Design the lid over the electronics of a camera drone, which also carries a folding mast. It lies on a plate with a 104 mm square opening; from the centre, M3 nuts sit on tongues at (±39, ±39), and beyond them the plate is solid from 55 mm outward on each diagonal. The mast's foot takes four M2.5 screws, 10 mm from (29, -30) along x and y. In a hard landing the mast pulls on it with about 0.11 N m. A 3.4 mm lead from the mast must get into the body beside the lid, and a 20 × 78 mm hook-and-loop strip is stuck along its middle. It comes off for service, works outdoors in dry weather, and 300 are needed a year.

Four screws and a flat sheet are enough here. The mast's 0.11 N m across screws 20 mm apart is a pull of 5.5 N, so 1.5 mm phenolic laminate will do, routed in one setting.

The lid is 86 mm square, smaller than the 104 mm opening. The 9 mm gap along each side lets the mast's lead in without a hole to thread it through, so the lid lifts off with the lead still plugged in. Rain could enter too, which dry-weather use allows.

At the corners, 24 mm wide ears run out to 59.5 mm from the centre. They rest on the tongues and on the solid plate behind them, and leave 2.7 mm of land beyond each 3.2 mm screw hole. The mast's holes are 2.7 mm, and each keeps at least 2.8 mm to the lid's edge. Outside corners are rounded to 1.5 mm. Four straight slots and two chevrons, all 2.5 mm wide, are cut through as well.

The part in FreeCAD (millimetres):

```python
"""Deck."""

import math
import FreeCAD as App
import Part
from FreeCAD import Vector

CLEAR = {2: 2.4, 2.5: 2.7, 3: 3.2}
PLATE = 1.5
EDGE_R = 1.5
DECK_HALF, EAR_R, EAR_W, DECK_SCREW = 43, 59.5, 24, 39
DECK_SLOTS_X, DECK_SLOT = (30, 36), (22, 2.5)
CHEVRONS_Y, CHEVRON_HALF, CHEVRON_RISE = (-8, -16), 16, 10
MAST_AT = (29, -30)
MAST_SCREW_R = 10


def turned(point, angle):
    """A point turned about the z axis."""
    c, s = math.cos(math.radians(angle)), math.sin(math.radians(angle))
    return (point[0] * c - point[1] * s, point[0] * s + point[1] * c, *point[2:])


def circle_of(diameter, count, start=0):
    return [turned((diameter / 2, 0), start + 360 * k / count) for k in range(count)]


def corners_of(width, depth):
    return [(x * width / 2, y * depth / 2) for x in (-1, 1) for y in (-1, 1)]


def plate_of(edges):
    """A closed profile in XY, extruded to the plate's thickness."""
    return Part.Face(Part.Wire(edges)).extrude(Vector(0, 0, PLATE))


def line(a, b):
    return Part.LineSegment(a, b).toShape()


def arc(a, b, c):
    return Part.Arc(a, b, c).toShape()


def slot(x):
    """A slot along y, centred on the x axis."""
    r = DECK_SLOT[1] / 2
    h = DECK_SLOT[0] / 2 - r
    a, b = Vector(x + r, -h, 0), Vector(x + r, h, 0)
    c, d = Vector(x - r, h, 0), Vector(x - r, -h, 0)
    return plate_of([
        line(a, b),
        arc(b, Vector(x, h + r, 0), c),
        line(c, d),
        arc(d, Vector(x, -h - r, 0), a),
    ])


def chevron(y):
    """A V-shaped slot with round ends and its point at (0, y)."""
    r = DECK_SLOT[1] / 2
    length = math.hypot(CHEVRON_HALF, CHEVRON_RISE)
    c, s = CHEVRON_HALF / length, CHEVRON_RISE / length
    end_x, end_y = CHEVRON_HALF, y + CHEVRON_RISE
    inner = Vector(0, y + r / c, 0)
    bottom = Vector(0, y - r, 0)

    def arm(side):
        return (
            Vector(side * (end_x - r * s), end_y + r * c, 0),
            Vector(side * (end_x + r * c), end_y + r * s, 0),
            Vector(side * (end_x + r * s), end_y - r * c, 0),
            Vector(side * r * s, y - r * c, 0),
        )

    right, left = arm(1), arm(-1)
    return plate_of([
        line(inner, right[0]),
        arc(right[0], right[1], right[2]),
        line(right[2], right[3]),
        arc(right[3], bottom, left[3]),
        line(left[3], left[2]),
        arc(left[2], left[1], left[0]),
        line(left[0], inner),
    ])


def hole(x, y, diameter):
    return Part.makeCylinder(diameter / 2, PLATE, Vector(x, y, 0))


DECK_SCREWS = corners_of(2 * DECK_SCREW, 2 * DECK_SCREW)
MAST_SCREWS = circle_of(2 * MAST_SCREW_R, 4)

# the square deck with an ear across each corner
root = DECK_HALF - EAR_W / math.sqrt(2)
far = (EAR_R + EAR_W / 2) / math.sqrt(2)
near = (EAR_R - EAR_W / 2) / math.sqrt(2)
ear = [(DECK_HALF, root), (far, near), (near, far), (root, DECK_HALF)]
outline = [Vector(*turned(p, angle), 0) for angle in (0, 90, 180, 270) for p in ear]
deck = Part.Face(Part.makePolygon(outline + outline[:1])).extrude(Vector(0, 0, PLATE))
deck = deck.makeFillet(EDGE_R, [e for e in deck.Edges if e.BoundBox.ZLength > PLATE / 2])

cuts = [slot(side * x) for x in DECK_SLOTS_X for side in (-1, 1)]
cuts += [chevron(y) for y in CHEVRONS_Y]
cuts += [hole(x, y, CLEAR[3]) for x, y in DECK_SCREWS]
cuts += [hole(MAST_AT[0] + x, MAST_AT[1] + y, CLEAR[2.5]) for x, y in MAST_SCREWS]

result = deck.cut(cuts)
Part.show(result)
```
